The battery and power board of a small walking robot need a carrier that a parent can pull out with a hex key. It enters a bay from behind. From the bay's rear face and floor, the bay is 31.8 mm deep, 30.6 mm wide and 5.9 mm high. Its first 8.4 mm are 33.6 mm wide and 9.8 mm high. A 2.5 mm pilot hole sits in the middle of the rear face, 14.4 mm above the floor.

The pouch cell measures 26.5 x 20 x 4 mm, may swell by 0.6 mm and has a plug. The board is 33 x 20 x 1.6 mm, with parts 4.8 mm high on top and pins below. Its USB-C socket, motor socket and switch face rearward, and a charge lamp shines up. Seen from behind, the motor socket sits 11.5 mm and the USB-C socket 2 mm right of the board's middle, the switch 9.9 mm and the lamp 5.85 mm left of it; the lamp is 8.4 mm ahead of the board's rear edge. A motor cover lies 0.4 mm below the bay's floor level. Fifty a year.

The bay is too shallow for the board's parts except at its mouth, so the cell goes in front on a low tray and the board behind it, mostly outside the bay under a hood. The tray's floor is 1 mm thick. With 0.3 mm of tape under the cell, that leaves the 0.6 mm for swelling. A 2.4 mm rim locates the cell and is open behind for the leads and the board's pins.

The board slides rearward into the hood on 1 mm ledges at its edges. Once the drawer is in, the bay's step stands 0.2 mm ahead of the board and takes the push of a plug. The hood's 1.2 mm walls have openings for both sockets, the switch and the lamp. An ear above it takes one M3 screw.

It is PETG, printed on its floor; the supports under the hood's roof come out at its open front.

The model, in CadQuery:

```python
"""Drawer. Carries the cell and the board into the bay from behind; its hood shuts the bay."""

import cadquery as cq

SPAN = 71  # the robot's front axle to its motor shaft
M3_CLEAR = 3.4
LEAD_IN = 0.4
EDGE = 0.3
BASE_T = 3
CAP_L = 9.6
TOWER_FRONT, TOWER_REAR = 6.5, SPAN / 2 + CAP_L / 2
POCKET_REAR = SPAN / 2 - CAP_L / 2
WINDOW_H = 23
HEX_Z = 41.4
HEX_R = 6.1
POCKET_FLOOR = HEX_Z - HEX_R
BOARD_W = 33
BOARD_L = 20
BOARD_T = 1.6
CHARGE_SOCKET_XY = (-2, -2.2)
MOTOR_SOCKET_XY = (-11.5, -5.05)
SWITCH_XY, LAMP_XY, LAMP_HOLE_D = (9.9, -2.25), (5.85, -8.4), 2
PH_PITCH = 2
PH_END = 1.95
PH_H = 4.8
MOTOR_WAYS = 2
USB_W = 8.94
USB_H = 3.16
SWITCH_H = 4.4
SWITCH_TRAVEL = 2
KNOB_L = 2
KNOB_H = 1.5
CELL_W = 20
WALL, TRAY_T, DRAWER_PLAY, BOARD_PLAY = 1.2, 1, 0.3, 0.2
BAY_FLOOR, BAY_FRONT = BASE_T + WINDOW_H + 2.2, 2 + TOWER_FRONT - TOWER_REAR
BAY_H = POCKET_FLOOR - WALL - BAY_FLOOR  # leaves the cell 0.6 to swell
TRAY_W, RIM_H, CELL_GAP = 30, 2.4, 0.4
CELL_Y = BAY_FRONT + DRAWER_PLAY + WALL + CELL_GAP + CELL_W / 2
BOARD_STOP = POCKET_REAR + WALL - TOWER_REAR  # the bay's step, which takes the push of a plug
BOARD_Y, BOARD_Z, BOARD_LEDGE = BOARD_STOP + BOARD_PLAY + BOARD_L, 3, 1
HOOD_W, HOOD_L = BOARD_W + 2 * (BOARD_PLAY + WALL), BOARD_Y + WALL
HOOD_ROOM = BOARD_Z + BOARD_T + PH_H + 0.4
EAR_W, EAR_T, EAR_Z = 7, 2, 14.4
REARWARD = (True, False, False)


def ph_width(ways):
    return (ways - 1) * PH_PITCH + 2 * PH_END


front, room_w, slot_w = BAY_FRONT + DRAWER_PLAY, BOARD_W - 2 * BOARD_LEDGE, BOARD_W + 2 * BOARD_PLAY
board_top, cradle_l = BOARD_Z + BOARD_T, CELL_W + 2 * CELL_GAP

# tray, with a low rim round the cell that is open behind for its leads and the board's pins
front_wall = cq.Workplane("XY", origin=(0, front, 0)).box(
    TRAY_W - 2 * LEAD_IN, WALL, BAY_H - DRAWER_PLAY, centered=REARWARD
)
cradle = (
    cq.Workplane("XY", origin=(0, 0, TRAY_T))
    .moveTo(0, CELL_Y)
    .rect(TRAY_W - 2 * WALL, cradle_l)
    .extrude(RIM_H)
    .moveTo(WALL - TRAY_W / 2, CELL_Y)
    .rect(TRAY_W / 2 + WALL, -CELL_Y, centered=False)
    .extrude(RIM_H)
    .moveTo(-TRAY_W / 2, CELL_Y + cradle_l / 2 + WALL)
    .rect(TRAY_W, -CELL_Y - cradle_l / 2 - WALL, centered=False)
    .extrude(RIM_H)
)
drawer = (
    cq.Workplane("XY", origin=(0, front, 0))
    .box(TRAY_W, -front, RIM_H, centered=REARWARD)
    .edges("|Z and <Y")
    .chamfer(LEAD_IN)
    .union(front_wall)
    .faces("<Y")
    .edges("|X")
    .chamfer(EDGE)
    .cut(cradle)
)

# hood, and the ledges that run on from it under the board's edges
hood = (
    cq.Workplane("XY")
    .box(HOOD_W, HOOD_L, HOOD_ROOM + WALL, centered=REARWARD)
    .faces(">Y")
    .edges()
    .chamfer(LEAD_IN)
)
ledge_floor = cq.Workplane("XY", origin=(0, BOARD_Y - BOARD_L, 0)).box(
    BOARD_W, BOARD_L - BOARD_Y, TRAY_T, centered=REARWARD
)
ledges = (
    cq.Workplane("XY", origin=(0, BOARD_Y - BOARD_L, 0))
    .rarray(BOARD_W - BOARD_LEDGE, 1, 2, 1)
    .box(BOARD_LEDGE, BOARD_L - BOARD_Y, BOARD_Z, centered=REARWARD)
)
side = [
    (room_w / 2, TRAY_T),
    (room_w / 2, BOARD_Z),
    (slot_w / 2, BOARD_Z),
    (slot_w / 2, board_top + 0.1),
    (room_w / 2, board_top + 0.1 + (slot_w - room_w) / 2),
    (room_w / 2, HOOD_ROOM),
]
room = cq.Workplane("XZ").polyline(side + [(-x, z) for x, z in side[::-1]]).close().extrude(-BOARD_Y)
drawer = drawer.union(hood).union(ledge_floor).union(ledges).cut(room)

# openings for the motor's socket, the USB socket, the switch's knob and the charge lamp
openings = (
    cq.Workplane("XZ", origin=(0, BOARD_Y, 0))
    .moveTo(MOTOR_SOCKET_XY[0], board_top + PH_H / 2)
    .rect(ph_width(MOTOR_WAYS) + 2 * DRAWER_PLAY, PH_H + 2 * DRAWER_PLAY)
    .moveTo(CHARGE_SOCKET_XY[0], board_top + USB_H / 2)
    .slot2D(USB_W + 2 * DRAWER_PLAY, USB_H + 2 * DRAWER_PLAY)
    .moveTo(SWITCH_XY[0], board_top + SWITCH_H / 2)
    .rect(KNOB_L + SWITCH_TRAVEL + 1, KNOB_H + 1)
    .extrude(-WALL)
)
lamp_hole = (
    cq.Workplane("XY", origin=(LAMP_XY[0], BOARD_Y + LAMP_XY[1], HOOD_ROOM))
    .circle(LAMP_HOLE_D / 2)
    .extrude(WALL)
)
drawer = drawer.cut(openings).cut(lamp_hole)

# ear for its screw
ear = (
    cq.Workplane("XZ")
    .moveTo(-EAR_W / 2, HOOD_ROOM)
    .lineTo(-EAR_W / 2, EAR_Z)
    .threePointArc((0, EAR_Z + EAR_W / 2), (EAR_W / 2, EAR_Z))
    .lineTo(EAR_W / 2, HOOD_ROOM)
    .close()
    .moveTo(0, EAR_Z)
    .circle(M3_CLEAR / 2)
    .extrude(-EAR_T)
)

result = drawer.union(ear)
```
